- Bearing housing that lets a mowing deck roll by 4 degrees each way about a shaft along the machine.
- Datum: the front face of the coupling's back plate, on the shaft's axis, positive forward.
- Back plate: 4 mm thick, from 0 to -4. Front wall: 3 mm thick, from 24 to 27. Both have a 40.2 mm hole on the axis. The housing also has to tie them together.
- Shaft: 25 mm, with a collar face at 30.6 and a circlip at -25.6. It turns in two flanged polymer bushes, 28 outside, 19.5 long under a 1.5 mm flange.
- Behind the back plate, everything must stay within a circle of 70 mm.
- With the deck raised, 24 kg hang from the shaft, 330 mm ahead of the housing's middle.
- Wet and dusty. 4,000 a year.

The raised deck puts 24 x 9.81 x 0.33 = 78 N m on this housing. The bushes' middles are 33.5 mm apart, so the front one carries about 2.4 kN, or 5 MPa on 25 x 19.5 mm. That is easy for the bush, and aluminium is strong enough round it. It also needs no coating.

I turn it from 6061 bar. A 64 mm body, 24 mm long, fills the space between wall and plate, and 40 mm spigots at both ends centre it in their holes. Overall it is 53 mm long. With the two flanges that leaves 0.2 mm of end play between collar and circlip.

The 28 mm bore goes right through in one chucking, so both bushes are in line, and each mouth has a chamfer to start them. Four 6.6 mm holes on a 52 mm circle take M6 bolts through wall, body and plate. Their nuts stay inside the 70 mm circle.

CAD program (FreeCAD, mm):

```python
"""Roll housing, drawn along z, which points to the rear; the front face of the back plate lies at z = -108."""

import math
import FreeCAD as App
import Part
from FreeCAD import Vector


def polar(radius, count, start=0):
    return [(radius * math.cos(a := math.radians(start + 360 * k / count)), radius * math.sin(a)) for k in range(count)]


CLEAR = {3: 3.4, 4: 4.5, 5: 5.5, 6: 6.6, 8: 9, 10: 11}  # ISO 273 clearance holes
SHEET = 3
PLATE = 4
PLATE_X = -104
BOX_X = -135
ROLL_D = 25
ROLL_BOLTS = polar(26, 4, 45)
ROLL_HOUSING_X = (-137, -84)
UP = Vector(0, 0, 1)
DOWN = Vector(0, 0, -1)


def lead_in(z, d, way=UP, deep=0.5):
    """The chamfer at the mouth of a bore, as a tool; way looks out of the bore."""
    return Part.makeCone(d / 2 + deep, d / 2, deep, Vector(0, 0, z), way * -1)


def turned(profile):
    """A round piece about z from its half section (radius, z)."""
    points = [Vector(r, 0, z) for r, z in profile]
    face = Part.Face(Part.makePolygon(points + points[:1]))
    return face.revolve(Vector(0, 0, 0), UP, 360)


def stepped(steps, bore=0, edge=0.5):
    """The half section of a shaft with steps (diameter, from, to), chamfered at both ends; it tapers where two steps don't meet."""
    points = [(d / 2, z) for d, z0, z1 in steps for z in sorted({z0, z1})]
    (r0, z0), (r1, z1) = points[0], points[-1]
    return [(bore / 2, z0), (r0 - edge, z0), (r0, z0 + edge), *points[1:-1], (r1, z1 - edge), (r1 - edge, z1), (bore / 2, z1)]


ROLL_HOUSING_STEPS = [(40, ROLL_HOUSING_X[0], BOX_X + SHEET), (64, BOX_X + SHEET, PLATE_X - PLATE), (40, PLATE_X - PLATE, ROLL_HOUSING_X[1])]
ROLL_HOUSING_PROFILE = stepped(ROLL_HOUSING_STEPS, ROLL_D + 3)

# Takes two flanged bushes
housing = turned(ROLL_HOUSING_PROFILE)
housing = housing.cut([lead_in(ROLL_HOUSING_X[1], ROLL_D + 3), lead_in(ROLL_HOUSING_X[0], ROLL_D + 3, DOWN)])
length = ROLL_HOUSING_X[1] - ROLL_HOUSING_X[0]
housing = housing.cut([Part.makeCylinder(CLEAR[6] / 2, length, Vector(x, y, ROLL_HOUSING_X[0])) for x, y in ROLL_BOLTS])

result = housing.removeSplitter()
Part.show(result)
```
